Grippers bolt to this part at the lower end of a robot's hollow shaft. Heights run upwards from the tool face, in mm.

- Tool side: ISO 9409-1-63-4-M6, that is a Ø80 h8 rim, Ø40 H7 recess 6 deep, four M6 on Ø63 and a Ø6 H7 pin hole midway between two of them.
- Shaft: Ø20 with a Ø14 bore. Its end is at 33. It has a flat, 1 deep and 10 high, centred at 47.
- A stop collar, Ø40, rests on the part at 60.
- Cable and tubes of 6 mm come down the bore and must get out sideways or to the tool.
- Loads: 150 N upwards, 12 N m in roll.
- Users fit and remove it with hex keys, without marking the shaft's round.
- Make 1,000 a year.

Rim, recess and shaft bore must share one axis, so the part is turned from 6061-T6 bar, then milled and drilled. A 16 mm plate carries the tool and a Ø40 hub grips the shaft.

The Ø20 bore ends in a shoulder at 33, against the shaft's end. That takes the 150 N squarely, at under 2 MPa. Above it the hub is slit lengthwise and cut across at 37 to 38, so one M4 screw can close the jaws. An M5 set screw bears on the flat, which stops the flange from turning if the clamp slips.

Up to two lines leave through an 8 × 15 mm slot from 17 to 32, wholly below the shaft's end. The others go straight on through the Ø14 bore into the recess.

Besides the standard's holes there are four more M6 on the same circle and three Ø4 pin holes, two of them with M4 threads from the rim for set screws.

The part in build123d (millimetres):

```python
"""Tool flange."""

import math
from typing import NamedTuple
from build123d import *

UP = (0, 0, 1)
PITCH = {3: 0.5, 4: 0.7, 5: 0.8, 6: 1, 8: 1.25}  # ISO metric coarse
CLEAR = {3: 3.4, 4: 4.5, 5: 5.5, 6: 6.6, 8: 9}  # ISO 273 medium
POINT = 140  # drill point


class Holes(NamedTuple):
    """Like holes: their mouths, the way into the metal, and a counterbore (diameter, depth)."""
    kind: str
    at: list
    way: tuple
    d: float
    depth: float
    blind: bool = False
    sink: tuple = (0, 0)


def polar(r, angle):
    return r * math.cos(math.radians(angle)), r * math.sin(math.radians(angle))


def circle(r, angles, z=0, x=0):
    return [(x + polar(r, a)[0], polar(r, a)[1], z) for a in angles]


def spaced(count, first=0):
    return [first + k * 360 / count for k in range(count)]


def radial(kind, r, angle, z, d, depth, blind=False):
    return Holes(kind, circle(r, [angle], z), (*polar(-1, angle), 0), d, depth, blind)


def slope(angle):
    return math.tan(math.radians(angle))


TOOL_Z = 277
SHAFT_D = 20
SHAFT_BORE = 14
SHAFT_Z = 310
COLLAR_D = 40
SLIT = 1
CLAMP_X = 14.5
TOOL_T, TOOL_H, TOOL_SLIT_Z, TOOL_CLAMP_Z, TOOL_SLIT, TOOL_SLIT_X = 16, 60, 38, 47, 2, 2
TOOL_WINDOW = (8, TOOL_T + 1, SHAFT_Z - TOOL_Z - 1)  # wholly below the shaft's end
TOOL_D, TOOL_PCD, TOOL_RECESS, TOOL_PIN_ANGLE = 80, 63, (40, 6), 105  # ISO 9409-1-63-4-M6: rim h8, recess and pin hole H7
TOOL_PROFILE = [(SHAFT_BORE / 2, TOOL_RECESS[1], 0.5), (TOOL_RECESS[0] / 2, TOOL_RECESS[1]), (TOOL_RECESS[0] / 2, 0, 0.5), (TOOL_D / 2, 0, 0.5), (TOOL_D / 2, TOOL_T, 0.5), (COLLAR_D / 2, TOOL_T),
                (COLLAR_D / 2, TOOL_H, 0.5), (SHAFT_D / 2, TOOL_H, 0.5), (SHAFT_D / 2, SHAFT_Z - TOOL_Z), (SHAFT_BORE / 2, SHAFT_Z - TOOL_Z)]
TOOL_SIDE_PINS = (205, 260)
TOOL_HOLES = {
    "tool": Holes("tap", circle(TOOL_PCD / 2, spaced(4, TOOL_PIN_ANGLE - 45) + spaced(4)), UP, 6, TOOL_T),  # the standard's four, and four on the axes
    "pin": Holes("ream", circle(TOOL_PCD / 2, [TOOL_PIN_ANGLE]), UP, 6, TOOL_T),
    "small pins": Holes("ream", circle(35, (30, *TOOL_SIDE_PINS)), UP, 4, TOOL_T),
}
TOOL_RIM_HOLES = [radial("tap", TOOL_D / 2, a, TOOL_T / 2 + 2, 4, 5.5, True) for a in TOOL_SIDE_PINS]  # for set screws on the tool's pins
TOOL_SET = radial("tap", COLLAR_D / 2, 180, TOOL_CLAMP_Z, 5, 10.5)


def clamp_holes(z, side):
    """Across the slit: a sunk clearance hole on one side, and the thread on the other."""
    mouth = COLLAR_D / 2 - 2
    return [Holes("drill", [(CLAMP_X, side * mouth, z)], (0, -side, 0), CLEAR[4], mouth, sink=(7.5, mouth - 5)),
            Holes("tap", [(CLAMP_X, 0, z)], (0, -side, 0), 4, mouth - 2)]


def corners(profile):
    """The profile's points, with a chamfer where a point has a third number."""
    out = []
    for k, point in enumerate(profile):
        here = Vector(*point[:2])
        beside = [profile[k - 1], profile[(k + 1) % len(profile)]] if len(point) > 2 else []
        out += [tuple(here + (Vector(*p[:2]) - here).normalized() * point[2])[:2] for p in beside] or [point]
    return out


def outline(points, plane=Plane.XY):
    return Face(Wire.make_polygon([plane.from_local_coords((*p, 0)) for p in points]))


def turn(profile, x=0, mode=Mode.ADD):
    """Revolves a profile of (radius, z) about an upright axis."""
    revolve(outline([(x + r, z) for r, z in corners(profile)], Plane.XZ), Axis((x, 0, 0), UP), mode=mode)


def block(xs, ys, zs, mode=Mode.ADD):
    with Locations((min(xs), min(ys), min(zs))):
        Box(*(abs(b - a) for a, b in (xs, ys, zs)), align=Align.MIN, mode=mode)


def pilot_depth(holes):
    return holes.depth + (2 * PITCH[holes.d] if holes.kind == "tap" else 0.6 * (holes.kind == "ream")) * holes.blind


def pilot_d(holes):
    return {"drill": holes.d, "ream": round(holes.d - 0.2, 1), "tap": round(holes.d - PITCH.get(holes.d, 0) + 0.01, 1)}[holes.kind]


def seats(holes, lift=0):
    """Where the screws of these holes bear."""
    way = Vector(holes.way)
    return [Location(Plane(Vector(p) + way * (holes.sink[1] - lift), z_dir=-way)) for p in holes.at]


def drill(*groups):
    for holes in groups:
        r, core, (sink_d, sink_depth) = holes.d / 2, pilot_d(holes) / 2, holes.sink
        mouth = [(sink_d / 2, 0), (sink_d / 2, -sink_depth), (r, -sink_depth)] if sink_d else [(r, 0)]
        tip = [(core, -holes.depth), (core, -pilot_depth(holes))] if holes.blind and core < r else []
        end = pilot_depth(holes) + core / slope(POINT / 2) * holes.blind
        tool = Solid.revolve(outline([(0, 0), *mouth, (r, -holes.depth), *tip, (0, -end)], Plane.XZ), 360, Axis.Z)
        with Locations(*seats(holes, sink_depth)):
            add(tool, mode=Mode.SUBTRACT)


def clamp_screw_way(z, side):
    """The holes of the screw across a slit; the seat of its head is open to the rim."""
    clearance, thread = clamp_holes(z, side)
    width, depth = clearance.sink
    drill(clearance, thread)
    block((CLAMP_X, COLLAR_D), (clearance.at[0][1] - side * depth, side * COLLAR_D), (z - width / 2, z + width / 2), Mode.SUBTRACT)


width, low, high = TOOL_WINDOW
with BuildPart() as flange:
    turn(TOOL_PROFILE)
    drill(*TOOL_HOLES.values(), *TOOL_RIM_HOLES, TOOL_SET)
    clamp_screw_way(TOOL_CLAMP_Z, -1)
    block((0, COLLAR_D), (-TOOL_SLIT / 2, TOOL_SLIT / 2), (TOOL_SLIT_Z, TOOL_H), Mode.SUBTRACT)
    block((TOOL_SLIT_X, COLLAR_D), (-COLLAR_D, COLLAR_D), (TOOL_SLIT_Z - SLIT, TOOL_SLIT_Z), Mode.SUBTRACT)
    with BuildSketch(Plane.YZ):  # the way out for the tool's wires
        with Locations((0, (low + high) / 2)):
            SlotOverall(high - low, width, rotation=90)
    extrude(amount=COLLAR_D, mode=Mode.SUBTRACT)

result = flange.part
```
